- Holds a soft PTFE valve block together from below and fixes it in a drip tray.
- Datum: middle of the block's underside; x along its length.
- Block: 108 x 44 mm, 25 mm high. Threads cut in it would creep.
- Five valve units on top, at x -36, -16, 4, 24 and 44 mm. Each has two M3 screws, offset by (+6.3, +10.5) and (-6.3, -10.5) mm.
- The screws pass right through the block and reach 3.5 mm below it.
- Tray: flat floor, inside from y -42 to +48 and x -62 to +58 mm. Two upright M4 studs at x -36 and 4, y -28 mm.
- Load: clamping force of ten M3 screws; 0.5 bar in the passages.
- Leaking solvents, acetone included.
- One per instrument, 150 instruments a year.

PTFE cannot hold a thread under lasting load, so the threads belong in metal and the block is only squeezed. One plate with ten M3 threads does this better than ten loose nuts, which nobody could hold under the block.

The plate is 4 mm thick. The screws reach 3.5 mm into it, seven turns of thread, and do not touch the tray. It has the block's full 108 mm length, so the soft underside is supported everywhere.

In front it extends 12 mm beyond the block. Two 4.5 mm holes there drop over the tray's studs, and their nuts stay reachable with the valves in place, about 2 mm clear of the block.

304 stainless bears the solvents that collect in the tray. The outline and holes are laser-cut, then the ten holes are tapped; no bend is needed.

The model, in build123d:

```python
"""Nut plate."""

import math
from build123d import *

RIGHT = (1, 0, 0)
BACK = (0, 1, 0)
DOWN = (0, 0, -1)
UP = (0, 0, 1)
ON_BASE = (Align.CENTER, Align.CENTER, Align.MIN)
CUT = Mode.SUBTRACT
CLEAR = {2.5: 2.9, 3: 3.4, 4: 4.5, 6: 6.6}  # clearance holes for metric screws, by thread size
OUTPUTS = ["air", "solvent 2", "solvent 1", "vent", "drain", "purge"]
MANIFOLD_SIZE = (108, 44, 25)
VALVE_PITCH = 20
VALVE_X = {name: VALVE_PITCH * k - 36 for k, name in enumerate(OUTPUTS[:5])}
VALVE_SCREW_AT = (6.3, 10.5)
NUT_PLATE_T, NUT_PLATE_EAR, NUT_PLATE_STUDS = 4, 12, [(x, -28) for x in (-36, 4)]  # the units are bolted through the PTFE to this plate


def on_z(z, points):
    return [(x, y, z) for x, y in points]


def facing(at, way):
    """The place at a point whose z axis points that way."""
    return Plane(at, z_dir=way).location


def outline(corners):
    """A sketch through corners (u, v), or (u, v, radius) where the corner is rounded."""
    points, stops = [Vector(c[0], c[1]) for c in corners], []
    for k, corner in enumerate(corners):
        here, radius = points[k], corner[2] if len(corner) > 2 else 0
        back, on = (points[k - 1] - here).normalized(), (points[(k + 1) % len(points)] - here).normalized()
        half = math.radians(back.get_angle(on)) / 2
        run = radius / math.tan(half)
        stops.append((here + back * run, here + (back + on).normalized() * (radius / math.sin(half) - radius), here + on * run) if radius else (here, None, here))
    edges = []
    for (start, middle, end), following in zip(stops, stops[1:] + stops[:1]):
        if middle is not None:
            edges.append(Edge.make_three_point_arc(start, middle, end))
        if (following[0] - end).length > 1e-6:
            edges.append(Edge.make_line(end, following[0]))
    return Face(Wire(edges))


def box_outline(u0, u1, v0, v1, radius=0):
    return outline([(u0, v0, radius), (u1, v0, radius), (u1, v1, radius), (u0, v1, radius)])


def prism(sketch, axis, start, end, mode=Mode.ADD):
    """Extrudes a sketch along x (drawn in y, z), y (in x, z) or z (in x, y)."""
    plane, way = {"x": (Plane.YZ.offset(start), RIGHT), "y": (Plane.XZ.offset(-start), BACK), "z": (Plane.XY.offset(start), UP)}[axis]
    extrude(plane * sketch, amount=end - start, dir=way, mode=mode)


def rods(points, way, d, length, mode=Mode.ADD):
    with Locations(*[facing(p, way) for p in points]):
        Cylinder(d / 2, length, align=ON_BASE, mode=mode)


def holes(points, way, d, depth):
    rods(points, way, d, depth, CUT)


VALVE_SCREWS = [(x + k * VALVE_SCREW_AT[0], k * VALVE_SCREW_AT[1]) for x in VALVE_X.values() for k in (-1, 1)]

length, width, _ = MANIFOLD_SIZE
with BuildPart() as plate:
    prism(box_outline(-length / 2, length / 2, -width / 2 - NUT_PLATE_EAR, width / 2, 3), "z", -NUT_PLATE_T, 0)
    holes(on_z(0, VALVE_SCREWS), DOWN, 3, NUT_PLATE_T)
    holes(on_z(0, NUT_PLATE_STUDS), DOWN, CLEAR[4], NUT_PLATE_T)

result = plate.part
```
